This is the frame of a hand grip strengthener: it lies in the palm, and a finger lever hinges on it. Measure from the hinge axis, x toward the palm and y up. 4 mm rivets with 17 mm grip pass at (0, 0) and (-7, 53.4); the upper one holds a spring, 23.8 mm across, that pulls up to 441 N. The lever's tongue is 9.2 mm thick, and at rest its tail presses down with 490 N at x 12.6 to 17.3, y -10.75. A counter unit, 22.8 × 17 × 38 mm, enters from below at (14.8, -92), with a screw from the rear at (16.8, -56.6) and a 3.9 mm plunger toward the lever 11.8 mm up. Its 17 × 7 mm window is centred 22.3 mm up, under a 30.4 × 10.2 × 0.38 mm plate centred 17.7 mm up, with an 18.8 × 8.8 × 0.5 mm lens between. Its 10 mm coin cell, centred at x 19.25 and 23.8 mm up, slides into a clip from the palm's side, and this frame must keep it there. A snap-in lid closes the top, which slopes 24°. Hands are sweaty; 200,000 a year.

The spring pulls on this frame even at rest, so it is injection moulded in glass-filled nylon, PA6-GF30. It parts in the middle plane, and three slides hollow it: from the foot, from the head's top and from the lever's side.

The foot slide forms the counter's bay, with walls of about 2.7 mm at the mouth, and then a narrower shank, which leaves a shoulder for the unit. The side slide cuts the tongue's slot. It leaves cheeks of about 3.6 mm under the hinge rivet's heads and a 5 mm shelf, which takes the tail's 490 N. The slot is 9.5 mm wide at the tail and opens by draft to 9.8 mm at the hinge. The same slide relieves the head's underside for the coil.

Ledges in the head, 3.2 and 7.5 mm under its top face, hold the lid. The body is 20 mm thick at the hinge and thickens toward the foot, where the bay needs the width. Twenty round grooves, 0.45 mm deep, run round the back for grip.

The model, in CadQuery:

```python
"""Palm handle."""

from math import atan, cos, degrees, pi, radians, sin, tan
import cadquery as cq

HALF, FULLNESS, DRAFT = 10, 2.4, 0.6  # half thickness at the pivot; a fullness of 2 would be an ellipse
LUG_R = 11.4
TONGUE_HALF = 4.6
SIDE_PLAY = 0.15
STOP_Y, STOP_LAND, SHELF_T, SLOT_ROOF = -10.75, (12.6, 17.3), 5, 6.2
RIVET_HOLE = 4.2
RIVET_HEAD_D = 5.8
RIVET_GRIP = 17
HEAD_RIVET = (-7, 53.4)
BACK, BACK_ROUND = 29, 8.7
PALM = [(0.5, -92.3, 2.5, 9.3, -91, 1), (BACK, -92.3, 2.5, BACK - BACK_ROUND, -91, 1), (BACK, 32, 90, BACK - BACK_ROUND, 32, 80),
        (25.5, 50.2, 3, 18, 52.2, 1), (-9.4, 65.8, 2.5, -5.4, 62.6, 1), (-16.6, 49.6, 2, -10.6, 50.4, 1),
        (6.4, 37.3, 10, 14.5, 37.8, 15), (6.4, 9.9, 7.5, 14.5, 1.6, 15.5), (-16, 9.9, 1, -15, 1.6, 0.3),
        (-16, -6.3, 1, -15, 0.4, 0.3), (-3, -10.3, 15, 0, -2, 20), (6.4, -16.3, 6, 14.5, -11.5, 13),
        (6.4, -44.5, 12, 14.5, -47, 16), (0.5, -53.7, 12, 9.3, -56, 6)]
PALM_TAPER = -0.014  # it thickens toward the foot
BORDER = [(33, 5.3, 0), (9.3, 10.4, 5.5), (21, -61.3, 4), (33, -64.3, 0)]
BORDER_W, BORDER_DEPTH, GROOVE_R, GROOVE_DEPTH = 1.6, 0.6, 0.65, 0.45
GROOVES, GROOVE_START, GROOVE_STEP, GROOVE_SLANT = 20, (14, 5), (0.57, -3.27), 11
HEAD_X, HEAD_Y, HEAD_SLANT = 8, 58, 24  # middle of the head's top face
HEAD_FLAT, HEAD_BEVEL = 15, 50  # the top face's width between its bevels, and their angle
HEAD = cq.Location((HEAD_X, HEAD_Y, 0), (0, 0, 1), -HEAD_SLANT)
COVER = (-6, 23.5)
COVER_W = 14
COVER_R = 5.5
COVER_SUNK = 0.9
OPENING, OPENING_W, TOE_LEDGE, HOOK_LEDGE, HOOK_SLOT_W = (-4.3, 21.8), 11.6, 3.2, 7.5, 7.6
SEAT_DEPTH, SEAT_W, SEAT_TILT = 15.2, 20, 3  # a seat under the head clears the spring's top coil at the heaviest setting
FOOT = (14.8, -92)  # middle of the foot's mouth
BAY_W = 23
BAY_T = 17.2
BAY_R = 7
BAY_DEPTH = 38
SHANK = [(0.5, 0, 20.8, 16.1, 6.4), (2.15, 10, 16.7, 14.6, 4.8), (2.15, 106, 14.8, 12.7, 3.85)]  # its hollow: x, depth, section
PLATE_W, PLATE_L, PLATE_R, PLATE_T, PLATE_Y = 10.2, 30.4, 2.2, 0.38, 17.7
WINDOW_W = 7
WINDOW_L = 17
DISPLAY_Y = 22.3
LENS_LAP, LENS_R, LENS_T = 0.9, 1, 0.5  # under the faceplate
BOARD_HOLE = 1.9
CELL = (4.45, 23.8)
CELL_D = 10
POST = (2, 35.4)
POST_SEAT = 9.35
PLUNGER_Y = 11.8
PLUNGER_W = 3.9
CROWN = cq.Location((0, 0, HALF), (1, 0, 0), degrees(atan(PALM_TAPER)))  # the palm handle's flat face
XZ = cq.Plane.named("XZ")
DOWN = cq.Plane((0, 0, 0), (1, 0, 0), (0, 0, -1))
INNER_SIDE = cq.Plane((0, 0, 0), (0, 1, 0), (-1, 0, 0))


def on(location, plane):
    return cq.Plane(location * plane.location)


def mouth(depth, x=0):
    """A plane across the handle, at a depth from the foot's mouth and looking into it."""
    return cq.Plane((FOOT[0] + x, FOOT[1] + depth, 0), (1, 0, 0), (0, 1, 0))


def outline(corners, close=True):
    """A wire through corners (x, y, radius), rounded at each."""
    points = [cq.Vector(c[0], c[1], 0) for c in corners]
    arcs = []
    for k in range(len(points)) if close else range(1, len(points) - 1):
        back, ahead = ((points[(k + step) % len(points)] - points[k]).normalized() for step in (-1, 1))
        reach = corners[k][2] / tan(back.getAngle(ahead) / 2)
        arcs.append(cq.Edge.makeTangentArc(points[k] + back * reach, back * -1, points[k] + ahead * reach))
    ends = [arcs[-1].endPoint() if close else points[0], *(arc.endPoint() for arc in arcs)]
    edges = [edge for end, arc in zip(ends, arcs) for edge in (cq.Edge.makeLine(end, arc.startPoint()), arc)]
    return cq.Wire.assembleEdges(edges if close else edges + [cq.Edge.makeLine(ends[-1], points[-1])])


def pillow(corners, taper, half=HALF):
    """A handle's body: full and round from its outline up to a flat crown on either side."""
    levels = []
    for angle in range(-90, 91, 15):
        c, s = cos(radians(angle)), sin(radians(angle))
        r = (abs(c) ** FULLNESS + abs(s) ** FULLNESS) ** (-1 / FULLNESS)
        level = cq.Plane((0, 0, r * s * half), (1, 0, 0), (0, -r * s * taper, 1))
        wire = outline([[top + (rim - top) * r * c for rim, top in zip(k[:3], k[3:])] for k in corners])
        levels.append(wire.moved(level.location))
    return cq.Solid.makeLoft(levels)


def rounded(width, height, radius):
    return cq.Sketch().rect(width, height).vertices().fillet(radius)


def core(plane, width, height, radius, depth, draft=DRAFT):
    """A tapered pocket that starts on the plane."""
    shrink = depth * tan(radians(draft))
    end = rounded(width - 2 * shrink, height - 2 * shrink, radius - shrink)
    return (
        cq.Workplane(plane)
        .placeSketch(rounded(width, height, radius), end.moved(cq.Location((0, 0, depth))))
        .loft(ruled=True)
    )


def above(depth):
    """All that lies over a plane parallel to the head's top face."""
    block = cq.Workplane("XY").box(200, 100, 100, centered=(True, False, True))
    return block.val().moved(HEAD * cq.Location((0, -depth, 0)))


def well(start, end, width, radius, depth):
    """An upright pocket in the head, its floor parallel to the top face."""
    grow = 20 * tan(radians(DRAFT))
    plane = on(cq.Location(((start + end) / 2, HEAD_Y + 20, 0)), XZ)
    pocket = core(plane, end - start + 2 * grow, width + 2 * grow, radius + grow, 45)
    return pocket.intersect(above(depth))


def disc(radius, draft, depth=14):
    """A disc to both sides of the parting, narrowing as it goes."""
    end = radius - depth * tan(radians(draft))
    return (
        cq.Workplane("XZ")
        .polyline([(0, -depth), (end, -depth), (radius, 0), (end, depth), (0, depth)])
        .close()
        .revolve()
    )


def rivet_seat():
    hole, head, grip = RIVET_HOLE / 2 - 0.05, RIVET_HEAD_D / 2, RIVET_GRIP / 2
    end = hole + grip * tan(radians(DRAFT))
    upper = [(end, grip), (head + 0.25, grip), (head + 0.35, grip + 4), (0, grip + 4)]
    lower = [(r, -z) for r, z in reversed(upper)]
    return cq.Workplane("XZ").polyline(lower + [(hole, 0)] + upper).close().revolve()


def groove(x, y):
    """A round groove that starts at x, y and runs round the palm's back to the other side."""
    lift, crown, side = GROOVE_R - GROOVE_DEPTH, BACK - BACK_ROUND, []
    for k in range(15):
        u = x + (BACK + lift - x) * sin(k * pi / 28)
        v = y - (u - x) * tan(radians(GROOVE_SLANT))
        across = min(max(u - crown, 0) / (BACK_ROUND + lift), 1)
        side.append(cq.Vector(u, v, (HALF + PALM_TAPER * v + lift) * (1 - across ** FULLNESS) ** (1 / FULLNESS)))
    path = cq.Edge.makeSpline(side + [cq.Vector(p.x, p.y, -p.z) for p in side[-2::-1]])
    section = cq.Wire.makeCircle(GROOVE_R, path.startPoint(), path.tangentAt(0))
    return cq.Solid.sweep(section, [], path)


def border():
    """The channel round the ribbed field, with bevelled edges."""
    line = outline(BORDER, close=False)
    strip = line.offset2D(BORDER_W / 2)[0].moved(cq.Location((0, 0, -14)))
    inside = pillow(PALM, PALM_TAPER, HALF - BORDER_DEPTH).moved(cq.Location((-BORDER_DEPTH, 0, 0)))
    channel = cq.Workplane(obj=cq.Solid.extrudeLinear(strip, [], cq.Vector(0, 0, 28))).cut(cq.Workplane(obj=inside))

    drop = BORDER_DEPTH + 0.1
    wide = line.offset2D(BORDER_W / 2 + 0.55)[0].moved(CROWN * cq.Location((0, 0, 0.2)))
    narrow = line.offset2D(BORDER_W / 2 + 0.55 - drop)[0].moved(CROWN * cq.Location((0, 0, 0.2 - drop)))
    bevel = cq.Workplane(obj=cq.Solid.makeLoft([wide, narrow], True)).mirror("XY", union=True)
    return channel, bevel


def palm_form():
    """The palm handle as the two mould halves shape it."""
    lug_end = (
        cq.Workplane("XY")
        .box(20, 30, 26)
        .translate((-12, 0, 0))
        .cut(disc(LUG_R, 1))
        .cut(cq.Workplane("XY").pushPoints([(-2, -15), (-2, 15)]).box(4, 11, 26))
    )
    body = cq.Workplane(obj=pillow(PALM, PALM_TAPER))
    for cut in (*border(), lug_end):
        body = body.cut(cut)
    grooves = [groove(GROOVE_START[0] + k * GROOVE_STEP[0], GROOVE_START[1] + k * GROOVE_STEP[1]) for k in range(GROOVES)]
    body = body.cut(cq.Workplane(obj=cq.Compound.makeCompound(grooves)))

    bevel = cq.Workplane("XY").box(50, 5, 12, centered=(True, False, True)).val()
    for turn in (0, 180):
        place = HEAD * cq.Location((0, 0, 0), (0, 1, 0), turn) * cq.Location((0, 0, HEAD_FLAT / 2), (1, 0, 0), HEAD_BEVEL)
        body = body.cut(cq.Workplane(obj=bevel.moved(place)))
    for x, y in ((0, 0), HEAD_RIVET):
        body = body.cut(rivet_seat().translate((x, y, 0)))

    post = cq.Vector(FOOT[0] + POST[0], FOOT[1] + POST[1], -POST_SEAT)
    body = body.cut(cq.Workplane(obj=cq.Solid.makeCylinder(BOARD_HOLE / 2, 2, post)))
    body = body.cut(cq.Workplane(obj=cq.Solid.makeCone(1.8, 1.9, 3, post, cq.Vector(0, 0, -1))))
    for y, width, length, radius, depth in [
            (PLATE_Y, PLATE_W + 0.4, PLATE_L + 0.4, PLATE_R + 0.2, PLATE_T),  # faceplate's recess
            (PLATE_Y - PLATE_L / 2, 4.2, 1.4, 0.3, 1.4),  # pry notch
            (DISPLAY_Y, WINDOW_W + 2 * LENS_LAP + 0.3, WINDOW_L + 2 * LENS_LAP + 0.3, LENS_R + 0.1, PLATE_T + LENS_T),
            (DISPLAY_Y, WINDOW_W + 0.3, WINDOW_L + 0.3, 0.6, 4)]:
        plane = on(CROWN * cq.Location((FOOT[0], FOOT[1] + y, 1)), DOWN)
        body = body.cut(core(plane, width, length, radius, depth + 1, 1.5))
    return body


def palm_cores():
    """What the slides take out of it: from the foot, from the head's top, and from the inner side"""
    grow = 20 * tan(radians(DRAFT))
    foot = core(mouth(-20), BAY_W + 2 * grow, BAY_T + 2 * grow, BAY_R + grow, BAY_DEPTH + 20)
    foot = foot.union(core(mouth(-20, -BAY_W / 2 - 1), 9, PLUNGER_W + 1, 0.6, 20 + PLUNGER_Y + PLUNGER_W / 2 + 0.35, 0.5))
    shank = (  # it leaves a shoulder for the counter unit
        cq.Workplane(mouth(BAY_DEPTH))
        .placeSketch(*[rounded(*section).moved(cq.Location((x, 0, depth))) for x, depth, *section in SHANK])
        .loft(ruled=True)
    )
    # a rib down the back keeps the cell in its clip
    rib = core(mouth(CELL[1] - CELL_D / 4, CELL[0] + CELL_D / 2 + 0.35 + 2), 4, 2, 0.4, 130, -0.5)
    # its front half ends under the shelf
    front = cq.Workplane("XY").box(15, 80, 20, centered=(True, False, True)).translate((-7.5, 0, 0)).val()
    front = front.moved(cq.Location((STOP_LAND[1], STOP_Y - SHELF_T, 0), (0, 0, 1), -DRAFT))
    foot = foot.union(shank).cut(rib).cut(cq.Workplane(obj=above(HOOK_LEDGE))).cut(cq.Workplane(obj=front))

    head = (
        well(COVER[0] - 0.15, COVER[1] + 0.15, COVER_W + 0.3, COVER_R + 0.15, COVER_SUNK)
        .union(well(*OPENING, OPENING_W, 2, HOOK_LEDGE))
        .union(well(OPENING[0] + 0.3, 7.2, OPENING_W - 1.8, 1.7, SEAT_DEPTH + 0.3))
        .union(core(on(cq.Location((15.1, HEAD_Y + 2, 0)), XZ), 12.6, OPENING_W - 0.2, 1.7, HEAD_Y + 3 - SLOT_ROOF))
    )

    hook_slot = core(on(HEAD * cq.Location((-1.5, -TOE_LEDGE - 11.1, 0)), INNER_SIDE), 22, HOOK_SLOT_W, 0.8, 45, -0.7)
    seat_plane = on(HEAD * cq.Location((-14, -SEAT_DEPTH, 0), (0, 0, 1), -SEAT_TILT), XZ)
    seat = cq.Workplane(seat_plane).slot2D(25, SEAT_W).extrude(8)
    tongue_slot = core(  # its floor is the shelf
        on(cq.Location((STOP_LAND[1] + 0.5, (STOP_Y + SLOT_ROOF) / 2, 0)), INNER_SIDE),
        SLOT_ROOF - STOP_Y, 2 * (TONGUE_HALF + SIDE_PLAY), 0.5, 50, -0.5)
    side = hook_slot.union(seat).union(tongue_slot)
    return foot, head, side


result = palm_form()
for pocket in palm_cores():
    result = result.cut(pocket)
```
